Each end of a flow cell's clear tube is pushed into a cap, and this ring draws the two together. It stays on the tube when the cap is off. All distances are from the ring's end face on the cap's side, with the joint tight.

- Cap: grip 68 mm across, its face 0.6 mm away. Its male thread, 2-1/4-12 UN cut to 56.95 mm, lies between 2.7 and 12.4 mm.
- Tube: 48.26 mm outside; the ring slides along it.
- Steel retaining ring on the tube: 52.5 mm across, 1.25 mm thick, its far face at 17 mm. The pull goes through this face.
- Pull: 273 N from water pressure.
- Turned by wet, silty hands, without tools, at 2 N m or less.
- Two per cell, so 2,000 a year; no moulding tools.

The pull has to pass from the cap's thread to the steel ring, so this is a nut with an inward lip. The lip's flat face is at 17 mm and its bore is 48.8 mm: it slides over the tube but cannot pass the 52.5 mm steel ring. They overlap on 294 mm², which 273 N loads to only 0.9 MPa. The lip is 4.5 mm thick.

The female thread runs from the open end to 13.7 mm, past the cap's whole thread. A relief of 57.6 mm behind it gives the threading tool room to stop, and still leaves 5.2 mm of wall.

Turning from heavy PVC tube wastes less than solid bar and needs no mould. The outside matches the cap's 68 mm and carries a diamond knurl; at that radius, 2 N m takes 59 N at the rim. The end toward the tube's middle has a 3.2 mm bevel.

The model, in CadQuery:

```python
"""Locking ring."""

import math
import cadquery as cq

CAP_D = 68
KNURL_TEETH, KNURL_RISE, KNURL_DEPTH = 148, 2.1, 0.15  # diamonds round the grip, their length, and how deep they are pressed; their raised points are left off
BEVEL = 3.2
EDGE = 0.3
RING_L = 21.5
RING_BORE = 48.8
RING_DEPTH = 17  # to the square-edged lip that bears on the retaining ring
UNION_D = 57.15
RELIEF_W = 3.3
RING_RELIEF_D = 57.6
KNURL_D = CAP_D - 0.04  # over the diamonds' points


def knurled(piece, start, end):
    """The piece with a diamond knurl on its grip, which runs out through the chamfers at z = start and end."""
    rows = math.ceil((end - start + 2 * KNURL_DEPTH) / (KNURL_RISE / 2))
    levels = [start - CAP_D, *(start - KNURL_DEPTH + row * KNURL_RISE / 2 for row in range(rows + 1)), end + CAP_D]

    def corner(step, row):
        """Points and pits take turns, round the grip and along it."""
        radius = KNURL_D / 2 - KNURL_DEPTH * ((step + row) % 2)
        angle = math.pi * step / KNURL_TEETH
        return cq.Vector(radius * math.cos(angle), radius * math.sin(angle), levels[row])

    def facet(corners):
        return cq.Face.makeFromWires(cq.Wire.makePolygon(corners, close=True))

    facets = [facet([corner(step, row), corner(step + side, row), corner(step, beside)])
              for row in range(len(levels)) for step in range(row % 2, 2 * KNURL_TEETH, 2)
              for side in (-1, 1) for beside in (row - 1, row + 1) if 0 <= beside < len(levels)]
    ends = [facet([corner(step, row) for step in range(2 * KNURL_TEETH)]) for row in (0, len(levels) - 1)]
    bar = cq.Solid.makeSolid(cq.Shell.makeShell(facets + ends))
    swarf = cq.Workplane("XY").cylinder(4 * CAP_D, CAP_D / 2).cut(piece)
    return cq.Workplane(obj=bar).cut(swarf)


ring = (
    cq.Workplane("XY")
    .circle(CAP_D / 2)
    .extrude(RING_L)
    .faces(">Z").edges().chamfer(BEVEL)
    .faces("<Z").edges().chamfer(EDGE)
    .faces("<Z").workplane()
    .cboreHole(RING_BORE, UNION_D, RING_DEPTH)
    .cut(cq.Workplane("XY", origin=(0, 0, RING_DEPTH)).circle(RING_RELIEF_D / 2).extrude(-RELIEF_W))
)

result = knurled(ring, 0, RING_L - BEVEL)
```
